A hand fruit press needs a pan that catches the juice and carries the basket. The basket is round, 360 mm across, and stands loose on a flat floor; its halves must be able to spread a little before it is lifted out. Measured from the pan's centre, a 32 mm post passes up through the middle, a drain tube of 22 mm bore joins the underside at radius 204 mm, and three leg pads, 32 mm wide, sit below at radius 208 mm. Six ribs under the floor carry the 8 kN pressing load to the post. The juice is acid, the pan is hosed down after use, and it must fit a 550 mm carton. We need 1,500 a year and cannot pay for large press tools.

With ribs below to carry the thrust, the pan only has to span between them and hold juice, so 2 mm S355 sheet is enough. At 1,500 a year I have it spun on a mandrel, which costs far less than a drawing die. Spinning wants one thickness and easy corners: the inside radius is 8 mm, four thicknesses.

The flat floor runs out to radius 221 mm, which leaves a 41 mm ring round the basket for juice and for the halves to spread. The wall leans out to radius 242 mm, reached 25 mm up, then stands upright to 33 mm. Outside it measures 488 mm, inside the carton limit.

The centre hole is 32.5 mm, a close fit on the post for a sealing weld. The drain hole matches the tube's 22 mm bore, so no ledge holds juice back, and it starts 13 mm outside the basket. A food-grade powder coat goes on after welding.

The model, in CadQuery:

```python
"""Tray."""

import math

import cadquery as cq

SHEET = 2
TRAY_R, TRAY_H = 242, 33
TRAY_FLOOR_R, TRAY_SLOPE_H, TRAY_BEND = 225, 22, 8
OUTLET_R = 204
OUTLET_D = 25
OUTLET_WALL = 1.5
OUTLET_HOLE = OUTLET_D - 2 * OUTLET_WALL
SEAT_D = 32
TRAY_HOLE = SEAT_D + 0.5
TRAY_LINE = [(TRAY_HOLE / 2, 0), (TRAY_FLOOR_R, 0), (TRAY_R, TRAY_SLOPE_H), (TRAY_R, TRAY_H)]

# underside of the sheet, with sharp corners
slope = math.atan2(TRAY_SLOPE_H, TRAY_R - TRAY_FLOOR_R)
outside = [
    (TRAY_HOLE / 2, -SHEET),
    (TRAY_FLOOR_R + SHEET * math.tan(slope / 2), -SHEET),
    (TRAY_R + SHEET, TRAY_SLOPE_H - SHEET * math.tan((math.pi / 2 - slope) / 2)),
    (TRAY_R + SHEET, TRAY_H),
]


def corners(line):
    """The two bends of a pan line."""
    return cq.selectors.NearestToPointSelector((*line[1], 0)) + cq.selectors.NearestToPointSelector(
        (*line[2], 0)
    )


profile = (
    cq.Sketch()
    .polygon(outside + TRAY_LINE[::-1] + outside[:1])
    .vertices(corners(TRAY_LINE))
    .fillet(TRAY_BEND)
    .reset()
    .vertices(corners(outside))
    .fillet(TRAY_BEND + SHEET)
    .reset()
)

tray = cq.Workplane("XZ").placeSketch(profile).revolve(360, (0, 0, 0), (0, 1, 0))

outlet = cq.Workplane("XY").center(OUTLET_R, 0).circle(OUTLET_HOLE / 2).extrude(TRAY_H, both=True)

result = tray.cut(outlet)
```
